When a paint can is tipped to pour, paint stands against the stirrer shaft's bearing in the lid. This part keeps it out.

- Pocket in the lid: 12.2 mm across, 2.6 mm deep, open toward the paint. Nothing may stand out of it, as a washer on the shaft can come up against its rim.
- Shaft: 8 mm stainless, turning at up to 100 rpm, with up to 0.15 mm of sideways play.
- The shaft is pushed through from the paint side, its 7.5 mm upper part first; a 1 mm cone leads to the full diameter. It is taken out for cleaning and put back.
- Pressure: 2 kPa at most, from the paint side.
- Paint with esters and ketones.
- Pushed in by hand, no glue; 200,000 a year.

At 2 kPa a light lip is enough, and it costs less drag than an O-ring squeezed in a groove. The seal is a small cup moulded in low-density polyethylene, which bears esters and ketones and is soft enough to stretch.

Its lip points toward the paint, so pressure pushes it onto the shaft. The free bore at the lip is 7.7 mm. That gives 0.15 mm of grip all round, as much as the shaft can stray, and stretches the lip by 3.9%. The shaft's 7.5 mm part passes without touching. The lip is 0.6 mm thick, and the heel behind it is moulded 0.1 to 0.15 mm a side wider than the shaft.

The outside is 12.4 mm, a press of 0.1 mm a side in the pocket, with a bevelled heel to start it by hand. At 2.6 mm tall it fills the pocket flush, and the lip's end sits 0.2 mm back, out of the washer's reach.

The model, in FreeCAD:

```python
"""Shaft seal."""

import FreeCAD as App
import Part
from FreeCAD import Vector

SEAL_W, SEAL_H, SEAL_WALL, SEAL_LIP, SEAL_GRIP, SEAL_FIT = 2.1, 2.6, 0.8, 0.6, 0.15, 0.1  # pocket's width beside the shaft, height, outer wall, lip, grip a side, press a side
SHAFT_D = 8
d = SHAFT_D

r, rim = d / 2, d / 2 + SEAL_W + SEAL_FIT
points = [
    (r + 0.15, SEAL_H), (r + 0.1, SEAL_H - SEAL_WALL), (r - SEAL_GRIP, 0.5), (r, 0.2), (r - SEAL_GRIP + SEAL_LIP, 0.2),
    (r + 0.1 + SEAL_LIP, SEAL_H - 1), (rim - SEAL_WALL - 0.1, SEAL_H - 1), (rim - SEAL_WALL, 0),
    (rim, 0), (rim, SEAL_H - SEAL_WALL), (rim - 3 * SEAL_FIT, SEAL_H),
]
profile = Part.Face(Part.makePolygon([Vector(x, 0, z) for x, z in points + points[:1]]))
result = Part.makeSolid(profile.revolve(Vector(0, 0, 0), Vector(0, 0, 1), 360))
Part.show(result)
```
